- This part hangs at the end of a robot's forearm and carries the drive that turns the tool.
- Datum: the wrist axis in the forearm's middle plane; X forward, Y up, z along the axis.
- Forearm eye: 100 wide. Its pin is 70 across at both ends and has a flange at z = -100 with four M8 on 45 radius.
- Drive: upright, at X = 250. Its 190 mm spigot enters from below, and its rim seats at Y = -135 with eight M8 on 103 radius. The 130 mm square motor stands up to Y = 97 and is fitted from above.
- Levelling rod: in the plane z = -145, on a 40 mm pin at (360, 390). The pin's spacer rests at z = -115, and an M16 screw holds it.
- Leads and air: on a face at z = 98, a connector shelf takes two M6 at (233, 200) and (233, 228), and a conduit holder one M6 at (130, 228). A twin clamp for cable and hose takes one M6 at (250, -92), on a face at z = 126.
- Mastering gauge: a 6 mm reamed hole looks forward at Y = -115, z = 0, above its fellow in the tool flange.
- Loads, acceleration included: 1.05 kN m about the wrist, up to 9 kN in the rod.
- Low mass matters; it rides 1.65 m out.
- 400 a year.

The housing ties three axes together at the arm's end, so it is cast in A356. Two 26 mm walls stand 144 mm apart, which leaves 7 mm on each side of the motor. They are open at the top, so the motor drops in.

Only the wall on the rod's side climbs to the rod's pin. The rod pulls 60 mm outside that wall's middle. With 9 kN this bends it by 540 N m, about 45 MPa where it is some 105 mm wide.

Below, the walls join a ring 244 mm across and 85 mm high, bored to 190 mm for the drive. Its M8 threads are 24 mm deep, three diameters, as aluminium wants.

The fork lugs are 47 mm long and bored in line to 70 mm. They clear the forearm's eye by 3 mm on each side. The rod's pin sits 25 mm deep in a 72 mm boss.

The model, in build123d:

```python
"""Wrist housing."""

import math
from functools import cache
from typing import NamedTuple
from build123d import *

WRIST_OUT = 250
FLANGE_DROP = 235
HORN = (360, 390)  # upper levelling loop
ROD_Y = 145
DRAFT = 1.5
STOCK = 3
LEAD_IN = 1
TOOLING_D = 7  # holes by which large pieces are screwed down for milling
GROOVE_W = 3
MASTER_D = 6  # at zero, two reamed holes across each axis line up for the mastering gauge
PITCH = {3: 0.5, 4: 0.7, 5: 0.8, 6: 1, 8: 1.25, 10: 1.5, 12: 1.75, 16: 2, 20: 2.5, 24: 3, 60: 2}
CLEAR = {3: 3.4, 4: 4.5, 5: 5.5, 6: 6.6, 8: 9, 10: 11, 12: 13.5, 16: 17.5, 20: 22}
UP = (0, 0, 1)
DOWN = (0, 0, -1)
AHEAD = (1, 0, 0)
LEFT = (0, 1, 0)
RIGHT = (0, -1, 0)
PIVOT_SEAL = (70, 95, 10)
EYE_HALF = 50
FORK_GAP = 3
FORK_HALF = 100
PIN_FLANGE = 110
PIN_BOLT_R = 45
SPHERICAL = (40, 80, 28)  # ISO 15 22208, sealed
SPACER_L = 16
PIN_SEAT = 25
PIN_BOSS = 53
WRIST_HOLDER = (130, 228, 10)
WRIST_WALL, WRIST_RING, WRIST_RING_H = 72, 122, 85
NEAR_WALL = [(-50, -46), (110, -132), (322, -132), (322, -70), (250, 10), (250, 250), (125, 250), (-50, 46)]
FAR_WALL = [(-50, -46), (110, -132), (322, -132), (322, 100), (398, 378), (330, 418), (150, 235), (-50, 46)]
SHELF_AT = (275, 170)
FLANGE_T = 25
FLANGE_BORE = 63
WRIST_TWIN = (-92, 126, 225)


class Reducer(NamedTuple):
    """A two-stage cycloidal reducer with its own main bearings; z runs from the output face."""
    case_d: float
    case_z: tuple
    flange_d: float
    flange_z: tuple
    case_r: float  # bolt circle of the case
    case_bolts: int
    case_m: int
    ring_d: float
    carrier_d: float
    height: float
    bearing_w: float
    bore: float
    pilot: tuple
    crank_r: float
    planet: tuple
    bolt_r: float  # bolt circle of the carrier
    bolt_turns: tuple
    bolt_m: int
    ratio: float
    kg: float


WRIST = Reducer(170, (8, 78), 222, (40, 60), 103, 8, 8, 154, 132, 70, 13, 38, (FLANGE_BORE, 5), 42, (49, 10), 46, (-15, 15), 12, 80, 13)  # RV-80E class
WRIST_ADAPTER = 190
WRIST_ADAPTER_RIM = 15


def polar(r, angle):
    return Vector(r * math.cos(math.radians(angle)), r * math.sin(math.radians(angle)))


def ring(r, count, z=0, first=0, centre=(0, 0)):
    return [Vector(*centre, z) + polar(r, first + 360 * k / count) for k in range(count)]


def moved(place, points):
    return [(place * Pos(p)).position for p in points]


EYE_STAND = SPHERICAL[2] / 2 + SPACER_L  # from an eye's middle to the face that carries its pin
WRIST_FACE = FLANGE_T - FLANGE_DROP  # the wrist reducer's output face, under the wrist pivot
WRIST_SEAT = WRIST_FACE + WRIST.flange_z[1] + WRIST_ADAPTER_RIM
FORK_LUG = FORK_HALF - EYE_HALF - FORK_GAP


def turned(outline):
    """A half section of (radius, z) revolved about Z."""
    with BuildPart() as part:
        with BuildSketch(Plane.XZ):
            Polygon(*outline, align=None)
        revolve(axis=Axis.Z)
    return part.part


def disc(d, z0, z1, bore=0):
    return turned([(bore / 2, z0), (d / 2, z0), (d / 2, z1), (bore / 2, z1)])


def sleeve(d, z0, z1, bore=0, lead=LEAD_IN):
    """A disc or tube with lead-in chamfers on its outer edges."""
    return turned([(bore / 2, z0), (d / 2 - lead, z0), (d / 2, z0 + lead), (d / 2, z1 - lead), (d / 2 - lead, z1), (bore / 2, z1)])


def block(x0, x1, y0, y1, z0, z1):
    return Solid.make_box(abs(x1 - x0), abs(y1 - y0), abs(z1 - z0), Plane((min(x0, x1), min(y0, y1), min(z0, z1))))


def rounded_polygon(points, radius):
    clockwise = sum(a[0] * b[1] - a[1] * b[0] for a, b in zip(points, points[1:] + points[:1])) < 0
    with BuildSketch() as outline:
        Polygon(*points[::-1 if clockwise else 1], align=None)
        fillet(outline.vertices(), radius)
    return outline.sketch.face()


def slab(outline, z0, z1, parting=None, edge=0):
    """An outline raised from z0 to z1, with draft from the parting (if there is one) and rounded edges."""
    with BuildPart() as part:
        if parting is None:
            extrude(Pos(0, 0, z0) * outline, z1 - z0, dir=UP)
        for z in (z0, z1) if parting is not None else ():
            if z != parting:
                extrude(Pos(0, 0, parting) * outline, z - parting, taper=DRAFT)
        if edge:
            fillet([e for z in (z0, z1) if z != parting for e in part.edges().filter_by_position(Axis.Z, z - 0.01, z + 0.01)], edge)
    return part.part


def boss(d, z0, z1, parting=0, edge=4):
    """A round cast boss along Z, d across at the parting."""
    flank = [(d / 2 - abs(z - parting) * math.tan(math.radians(DRAFT)), z) for z in (z0, *[parting] * (z0 < parting < z1), z1)]
    with BuildPart() as part:
        with BuildSketch(Plane.XZ) as half:
            Polygon((0, z0), *flank, (0, z1), align=None)
            fillet([v for v in half.vertices() if v.X > 0 and min(abs(v.Y - z0), abs(v.Y - z1)) < 0.01 < abs(v.Y - parting)], edge)
        revolve(axis=Axis.Z)
    return part.part


class Cut(NamedTuple):
    """Round machining at some spots of a face that looks toward out."""
    kind: str  # face: clears what stands over the spot; bore: a seat with a lead-in; drill; sink: flat-bottomed; ream; tap; groove: for an O-ring
    spots: list
    out: tuple
    d: float
    depth: float
    cored: float = 0  # the hole that is there before
    fine: float = 0  # pitch, if it is not the coarse one

    @property
    def pitch(self):
        return self.fine or PITCH[self.d]

    def seats(self, lift=0):
        return [Plane(p + Vector(self.out) * lift, z_dir=self.out).location for p in map(Vector, self.spots)]

    def shape(self):
        r, deep = self.d / 2, -self.depth
        if self.kind == "face":
            return disc(self.d, 0, self.depth)
        if self.kind == "bore":
            return turned([(0, 0), (r + LEAD_IN, 0), (r, -LEAD_IN), (r, deep), (0, deep)])
        if self.kind == "tap":
            core, run_out = r - self.pitch / 2, deep - 3 * self.pitch
            return turned([(0, 1), (r, 1), (r, deep), (core, deep), (core, run_out), (0, run_out)])
        if self.kind == "groove":
            return disc(self.d + GROOVE_W, deep, 1, self.d - GROOVE_W)
        return disc(self.d, deep, 1)


def machine(cuts):
    """Takes the cuts out of the part that is being built."""
    for cut in cuts.values():
        tool = cut.shape()
        add([seat * tool for seat in cut.seats()], mode=Mode.SUBTRACT)


def case_bolts(unit, z=0):
    return ring(unit.case_r, unit.case_bolts, z, 180 / unit.case_bolts)


def pivot_fork(x, y, half, out=DOWN):
    """A fork bored in line for a flanged pin, whose flange lies on the side out."""
    z, cored = half * out[2], PIVOT_SEAL[0] - 2 * STOCK
    return {"pin face": Cut("face", [(x, y, z)], out, PIN_FLANGE + 26, STOCK + 3, cored),
            "pin lug": Cut("bore", [(x, y, z)], out, PIVOT_SEAL[0], FORK_LUG + 2, cored),
            "far lug": Cut("bore", [(x, y, -z)], (0, 0, -out[2]), PIVOT_SEAL[0], FORK_LUG + 2, cored),
            "pin screws": Cut("tap", ring(PIN_BOLT_R, 4, z, 45, (x, y)), out, 8, 18)}


def pin_seat(name, spot, out, from_behind=False):
    """A seat for the pin of a rod eye or balancer eye. Where no driver reaches the eye, the screw comes from behind."""
    seat, behind = Vector(spot) - Vector(out) * PIN_SEAT, Vector(spot) - Vector(out) * PIN_BOSS
    cuts = {f"{name} face": Cut("face", [spot], out, 80, STOCK + 1), f"{name} seat": Cut("bore", [spot], out, SPHERICAL[0], PIN_SEAT)}
    if from_behind:
        return {**cuts, f"{name} hole": Cut("drill", [seat], out, CLEAR[16], PIN_BOSS - PIN_SEAT + 9), f"{name} screw seat": Cut("face", [behind], tuple(-Vector(out)), 28, 5)}
    return {**cuts, f"{name} thread": Cut("tap", [seat], out, 16, 34)}


def tooling(spots, half):
    return Cut("drill", [(x, y, half) for x, y in spots], UP, TOOLING_D, 2 * half)


def fork_core(x, y, half):
    return Pos(x, y) * disc(PIVOT_SEAL[0] - 2 * STOCK, -half - 25, half + 25)


T_AXIS = Plane((WRIST_OUT, 0, 0), x_dir=AHEAD, z_dir=LEFT).location  # in the wrist housing, whose Y points up
HORN_Z = EYE_STAND - ROD_Y
SHELF_SCREWS = [(SHELF_AT[0] - 42, SHELF_AT[1] + y) for y in (30, 58)]
WRIST_CUTS = {
    **pivot_fork(0, 0, FORK_HALF), **pin_seat("horn", (*HORN, HORN_Z), DOWN),
    "drive face": Cut("face", moved(T_AXIS, [(0, 0, WRIST_SEAT)]), RIGHT, 2 * WRIST_RING + 8, STOCK + 1, WRIST_ADAPTER - 2 * STOCK),
    "drive bore": Cut("bore", moved(T_AXIS, [(0, 0, WRIST_SEAT)]), RIGHT, WRIST_ADAPTER, 36, WRIST_ADAPTER - 2 * STOCK),
    "drive screws": Cut("tap", moved(T_AXIS, case_bolts(WRIST, WRIST_SEAT)), RIGHT, 8, 24),
    "shelf screws": Cut("tap", [(x, y, FORK_HALF - 2) for x, y in SHELF_SCREWS], UP, 6, 16),
    "holder screw": Cut("tap", [(*WRIST_HOLDER[:2], FORK_HALF - 2)], UP, 6, 13), "clamp screw": Cut("tap", [(WRIST_OUT, *WRIST_TWIN[:2])], UP, 6, 15),
    "mastering hole": Cut("ream", [(WRIST_OUT + WRIST_RING, WRIST_SEAT + 20, 0)], AHEAD, MASTER_D, 12),
    "tooling": tooling([(105, -70), (110, 110), (200, 30), (185, 215)], FORK_HALF + 2),
}


def wrist_walls():
    return rounded_polygon(NEAR_WALL, 30), rounded_polygon(FAR_WALL, 30)


@cache
def wrist_outside():
    near, far = wrist_walls()
    with BuildPart() as part:
        add([slab(near, WRIST_WALL, FORK_HALF - 2, WRIST_WALL, 8), slab(far, 2 - FORK_HALF, -WRIST_WALL, -WRIST_WALL, 8)])
        add([boss(132, EYE_HALF + FORK_GAP, FORK_HALF, WRIST_WALL, 2), boss(132, -FORK_HALF - STOCK, -EYE_HALF - FORK_GAP, -WRIST_WALL, 2)])
        add(Pos(HORN) * boss(72, HORN_Z - STOCK, HORN_Z + 54, -WRIST_WALL, 2))
        add(T_AXIS * sleeve(2 * WRIST_RING, WRIST_SEAT - STOCK, WRIST_SEAT + WRIST_RING_H, lead=3))
        add(Pos(WRIST_OUT, *WRIST_TWIN[:2]) * boss(52, -14, 0, -14, 2))
    return part.part


@cache
def wrist_rooms():
    r, top = WRIST_ADAPTER / 2 - STOCK, WRIST_SEAT + WRIST_RING_H
    with BuildPart() as room:
        add(T_AXIS * disc(2 * r, WRIST_SEAT - 30, top + 20))
        add([block(0, 400, WRIST_SEAT + 48, 100, s * WRIST_WALL, s * 150) for s in (1, -1)], mode=Mode.SUBTRACT)
    return [room.part, fork_core(0, 0, FORK_HALF)]


with BuildPart() as part:
    add(wrist_outside())
    add(wrist_rooms(), mode=Mode.SUBTRACT)
    machine(WRIST_CUTS)

result = part.part
```
